- Job: outer side panel of the removable cover on a robot's sensor head. It is the part that pupils handle and see most. Two for each robot.
- Datum: x rearward from the pan axis, z up from the underside of the head.
- Top plate: 3 mm, z 32 to 35, with a tab at x −15 to 7.
- Back plate: 3 mm, x 31.5 to 34.5, with a tab at z 12.5 to 22.5.
- Base: 2.2 mm self-tapping screws, with heads 4.2 mm across, go through the panel at x −24.5 and 23.5, z 7.5.
- The sensor's face is at x −39. The panel should shield it from knocks.
- Room: the head turns 90° each way just above the robot's body, so nothing may hang below z 0. Keep within 50 mm of the pan axis in x, and under z 50.
- Load: light knocks and repeated removal.

Knocks come from the front, so the panel runs on to x = −44.5, 5.5 mm past the sensor's face. It is one flat piece of 3 mm MDF, laser-cut, which gives an accurate outline. The laser chars the edges, and the soot comes off on fingers, so the outer edges are lightly sanded and wiped before the cover is glued up.

The lower edge stops at z = 3, clear of the body below. The two bottom corners are cut off at a slant, which takes away the points that would catch as the head swings round. At the rear the outline steps up 2.5 mm above the top plate.

Slots for the top and back plates have 0.2 mm of play and are glued, so the cover comes off in one piece. The screw holes are 2.4 mm, a free fit on the 2.2 mm thread; the screws grip only in the base and draw the panel against it.

The part in CadQuery (millimetres):

```python
"""Head side, drawn flat as it lies on the laser's bed: y here is the brief's z, and the thickness runs along z."""

import cadquery as cq

T = 3  # MDF
PLAY = 0.2  # of a tab in its slot
TAPPER_HOLE = 2.4
HEAD_FRONT, HEAD_REAR, HEAD_TOP, HEAD_EAR = -44.5, 39.5, 35, 37.5
HEAD_OUTLINE = [(-37, T), (35, T), (HEAD_REAR, 11), (HEAD_REAR, HEAD_EAR), (15.5, HEAD_EAR), (12, HEAD_TOP), (HEAD_FRONT, HEAD_TOP), (HEAD_FRONT, 11)]
HEAD_TOP_TAB = (-15, 7)
HEAD_BACK_X = 31.5
HEAD_BACK_TAB = (12.5, 22.5)
HEAD_SCREWS_X, HEAD_SCREW_Z = (-24.5, 23.5), 7.5


def tab_slot(xs, ys):
    """The slot for a tab that fills xs by ys."""
    return (
        cq.Workplane("XY")
        .center(sum(xs) / 2, sum(ys) / 2)
        .rect(abs(xs[1] - xs[0]) + PLAY, abs(ys[1] - ys[0]) + PLAY)
        .extrude(T)
    )


def sheet(start):
    return start, start + T


side = (
    cq.Workplane("XY")
    .polyline(HEAD_OUTLINE)
    .close()
    .extrude(T)
    .cut(tab_slot(HEAD_TOP_TAB, sheet(HEAD_TOP - T)))
    .cut(tab_slot(sheet(HEAD_BACK_X), HEAD_BACK_TAB))
    .faces(">Z")
    .workplane(origin=(0, 0, T))
    .pushPoints([(x, HEAD_SCREW_Z) for x in HEAD_SCREWS_X])
    .hole(TAPPER_HOLE)
)

result = side
```
